Design the duct that leads air from a robot vacuum's bin to its blower, and carries the blower (130 g). Datum: the body's middle, y rearward, z from the floor.

- Bin outlet: x ±34, z 23 to 56. Its gasket needs a face at y 79.1 at z 66, leaning 0.6° forward toward the bottom.
- Blower: 30 mm inlet facing down at (−2, 122), z 38.1. ST2.2 screws on radius 35 at 20°, 140° and 215°. Its foam ring is pressed to 1.1.
- Chassis posts at z 34, ST2.9: (−44.5, 112), (−40, 137), (44.5, 117.5), (112, 78).
- Exhaust duct: stands at z 37 on x 35.5 to 126, y 82 to 113, and shares the last two screws.
- A welded cover shuts the underside at z 17.8.
- Room: behind y 113, x ±50 and y 156, with the rear corners cut off from (±50, 146) to (±21, 156) and rounded to a radius of 11; the notch for the mouth is x ±42. Beside the notch, as far out as x ±98.4, the wall of the bin's well reaches back to y 81.5. Behind the exhaust duct, the chassis wall stands at y 101.5 as far in as x 75, and slants from there at 45° to (63.5, 113).

Suction is 1,500 Pa. Damp the blower's noise. 300,000 a year.

One ABS moulding does four jobs: air way, blower seat, floor of the exhaust and noise screen. A closed duct couldn't release its core, so the chamber is open below and the cover shuts it.

A 3 mm deck from z 34 to 37 rests on the four posts. Below it hangs the chamber, 16 mm deep, with walls of about 2.6.

No place should throttle the 30 mm inlet, which is 707 mm². Air from the bin's outlet enters the chamber directly through 68 × 11 mm and from above through 76 × 6.3 mm, together about 1,230 mm². Round the inlet's edge 94 × 16 = 1,500 mm² are open.

Three bosses stand 1.1 above the deck, so the screws can't crush the foam ring further. A wall rises to z 60 round part of the blower as a screen. One slide forms the mouth and its leaning face for the bin's gasket.

Behind the exhaust, the deck's slanted edge runs from (75, 100.8) to (63, 113), which leaves a gap of at least 0.3 mm to the chassis wall. With the corner at x 76, the edge would run about 0.2 mm into that wall. The exhaust duct stands on the same outline, so its designer is asked to move its corner from x 76 to 75 too.

The model, in FreeCAD:

```python
"""Fan duct."""

import math

import FreeCAD as App
import Part
from FreeCAD import Vector

DRAFT = 0.6
RIB = 2.6  # root of the tall walls
COVE = 1.2
CLEAR = 3.2
SMALL_PILOT = 1.7
SMALL_BOSS = 5
SEAL_GAP = 1.1
BELLY = 10
BIN_REAR = 78
BIN_TOP = 66
BIN_WELL = (-95.4, 95.4, 19.8, 79.2)
OUTLET = (-34, 34, 23, 56)
MOUTH_HALF = 41
DUCT_FLOOR = 17.8
BLOWER_AT, FAN_UNDER, FAN_DECK, BLOWER_EARS = (-2, 122), 34, 37, (20, 140, 215)
FAN_SCREWS, EXHAUST_SCREWS = [(-44.5, 112), (-40, 137)], [(112, 78), (44.5, 117.5)]
BULGE_HALF = 53
BULGE_REAR = 159


# Outlines are lists of corners (x, y, rounding radius), anticlockwise.


def polar(r, angle):
    return r * math.cos(math.radians(angle)), r * math.sin(math.radians(angle))


def rect(x0, x1, y0, y1, r=0):
    return [(x0, y0, r), (x1, y0, r), (x1, y1, r), (x0, y1, r)]


def discs(d, places, a, b):
    return [Part.makeCylinder(d / 2, abs(b - a), Vector(x, y, min(a, b))) for x, y in places]


def directions(corners):
    """Each corner with the directions of the sides that come to it and leave it."""
    found = []
    for p, c, n in zip(corners[-1:] + corners[:-1], corners, corners[1:] + corners[:1]):
        come = Vector(c[0] - p[0], c[1] - p[1], 0).normalize()
        leave = Vector(n[0] - c[0], n[1] - c[1], 0).normalize()
        found.append((c, come, leave))
    return found


def hull(*circles):
    """The taut outline round circles (x, y, r), listed anticlockwise."""
    pairs = list(zip(circles, circles[1:] + circles[:1]))
    normals = [
        math.degrees(
            math.atan2(b[1] - a[1], b[0] - a[0])
            - math.acos((a[2] - b[2]) / math.hypot(b[0] - a[0], b[1] - a[1]))
        )
        for a, b in pairs
    ]
    corners = []
    for (a, b), start, end in zip(pairs, normals, normals[1:] + normals[:1]):
        half = (end - start) % 360 / 2
        dx, dy = polar(b[2] / math.cos(math.radians(half)), start + half)
        corners.append((b[0] + dx, b[1] + dy, b[2]))
    return corners


def slot(a, b, width, z):
    """The wire of a slot along y."""
    x, y0, y1, r = a[0], a[1], b[1], width / 2
    return Part.Wire([
        Part.LineSegment(Vector(x + r, y0, z), Vector(x + r, y1, z)).toShape(),
        Part.Arc(Vector(x + r, y1, z), Vector(x, y1 + r, z), Vector(x - r, y1, z)).toShape(),
        Part.LineSegment(Vector(x - r, y1, z), Vector(x - r, y0, z)).toShape(),
        Part.Arc(Vector(x - r, y0, z), Vector(x, y0 - r, z), Vector(x + r, y0, z)).toShape(),
    ])


def grown(corners, by):
    moved = []
    for (x, y, r), come, leave in directions(corners):
        k = by / (1 + come.dot(leave))
        if r:
            r += by if come.cross(leave).z > 0 else -by
        moved.append((x + (come.y + leave.y) * k, y - (come.x + leave.x) * k, r))
    return moved


def wire(corners, z):
    turns = []
    for (x, y, r), come, leave in directions(corners):
        p, half = Vector(x, y, z), come.getAngle(leave) / 2
        inward = (leave - come).normalize()
        reach = r * math.tan(half)
        turns.append((r, p - come * reach, p + inward * (r / math.cos(half) - r), p + leave * reach))
    edges = []
    for (r, start, middle, end), following in zip(turns, turns[1:] + turns[:1]):
        if r:
            edges.append(Part.Arc(start, middle, end).toShape())
        edges.append(Part.LineSegment(end, following[1]).toShape())
    return Part.Wire(edges)


def inset(height):
    return abs(height) * math.tan(math.radians(DRAFT))


def prism(corners, a, b, draft=True):
    """The outline carried from level a to level b, narrowing on the way."""
    if not draft:
        return Part.Face(wire(corners, a)).extrude(Vector(0, 0, b - a))
    return Part.makeLoft([wire(corners, a), wire(grown(corners, -inset(b - a)), b)], True, True)


def edges_at(shape, level):
    return [e for e in shape.Edges if all(abs(v.Z - level) < 0.01 for v in e.Vertexes)]


def eased(solid, level, r):
    """The solid with its edges at one level rounded."""
    return solid.makeFillet(r, edges_at(solid, level))


def coved(corners, a, b, room):
    """A wall from level a to level b, with fillets at its feet wherever the floor is free."""
    wall = prism(corners, a, b)
    ground = Part.makeBox(500, 500, COVE, Vector(-250, -250, a - COVE if b > a else a))
    stub = ground.fuse(wall).Solids[0]
    feet = [e for e in edges_at(stub, a) if e.Length < 300]
    return wall.cut(room).fuse(stub.makeFillet(COVE, feet).common(room))


def bulge(grow, start):
    """The outside of the well that the blower stands in, from y = start on."""
    half = [(BULGE_HALF, start + grow, 0), (BULGE_HALF, BULGE_REAR - 11, 14), (22, BULGE_REAR, 14)]
    return grown(half + [(-x, y, r) for x, y, r in half[::-1]], grow)


BLOWER_SCREWS = [polar(35, a) for a in BLOWER_EARS]

exhaust_outline = [
    (x, y, 0)
    for x, y in [(35.5, 90.6), (45, 90.6), (53, 82.2), (126, 82.2), (126, 100.8), (75, 100.8), (63, 113), (35.5, 113)]
]


def plenum(grow=0):
    x, y = BLOWER_AT
    side, start = 37 + 4 + grow, BIN_REAR - grow * 1.3
    return hull((-side, start, 0), (side, start, 0), (37, 100, 4 + grow), (x, y + 2, 26 + grow), (-37, 100, 4 + grow))


def duct_rooms():
    """The way from the mouth down and under the blower."""
    roof = OUTLET[3] + 3.4
    return [
        eased(prism(plenum(-RIB), DUCT_FLOOR, FAN_UNDER), FAN_UNDER, COVE),
        eased(prism(rect(-38.1, 38.1, BIN_WELL[3] + 2.5, 88, 2), FAN_UNDER - 2, roof), roof, COVE),
    ]


under, front = FAN_UNDER, BIN_WELL[3] + 2.4
bosses = [(BLOWER_AT[0] + x, BLOWER_AT[1] + y) for x, y in BLOWER_SCREWS]
mouth = rect(-MOUTH_HALF, MOUTH_HALF, BIN_REAR, 90.4)
outer, inner = bulge(-3.4, 90), bulge(-5.7, 90)
screen = [(outer[0][0], 123, 0)] + outer[1:] + inner[:0:-1] + [(inner[0][0], 123, 0)]

# where the floor is free for coves, under the deck and on it
free = bulge(-4.5, front + 0.5)
room_under = prism(free, under, DUCT_FLOOR - 1, False)
top = OUTLET[3] + 7
room_over = prism(free, FAN_DECK, top, False)
room_over = room_over.cut(prism(grown(exhaust_outline, 0.3), FAN_DECK, top, False))
for disc in discs(7, FAN_SCREWS, FAN_DECK, top):
    room_over = room_over.cut(disc)

deck = prism(bulge(-3.3, front), under, FAN_DECK)
lug = Part.makeLoft([
    slot(EXHAUST_SCREWS[0], (112, 90), 7, under),
    slot(EXHAUST_SCREWS[0], (112, 90), 7 - 2 * inset(FAN_DECK - under), FAN_DECK),
], True, True)
body = deck.fuse(prism(exhaust_outline, under, FAN_DECK)).fuse(lug)
body = body.fuse(coved(plenum(), under, DUCT_FLOOR, room_under))
body = body.fuse(prism(mouth, under, FAN_DECK, False))
body = body.fuse(coved(mouth, FAN_DECK, OUTLET[3] + 6, room_over))
body = body.fuse(coved(screen, FAN_DECK, OUTLET[3] + 4, room_over))  # noise screen round the blower
body = body.removeSplitter()

for room in duct_rooms():
    body = body.cut(room)

# the mouth's face lies a seal's gap behind the bin's rear face, and leans as that does
bin_back = App.Placement(Vector(0, BIN_REAR + SEAL_GAP, BIN_TOP), App.Rotation(Vector(1, 0, 0), -DRAFT))
slab = Part.makeBox(100, 10, 70 - BELLY, Vector(-50, -10, BELLY - BIN_TOP))
body = body.cut(slab.transformed(bin_back.toMatrix()))

outlet = prism(rect(*OUTLET, 2), -BIN_REAR, -front - 2)
body = body.cut(outlet.rotated(Vector(0, 0, 0), Vector(1, 0, 0), 90))
body = body.cut(discs(30, [BLOWER_AT], under, FAN_DECK)[0])

for boss in discs(SMALL_BOSS, bosses, under, under - 2.5) + discs(SMALL_BOSS, bosses, FAN_DECK, FAN_DECK + SEAL_GAP):
    body = body.fuse(boss)
for hole in discs(SMALL_PILOT, bosses, FAN_DECK + SEAL_GAP, under - 1.2):
    body = body.cut(hole)
for hole in discs(CLEAR, FAN_SCREWS + EXHAUST_SCREWS, under, FAN_DECK):
    body = body.cut(hole)

result = body
Part.show(result)
```
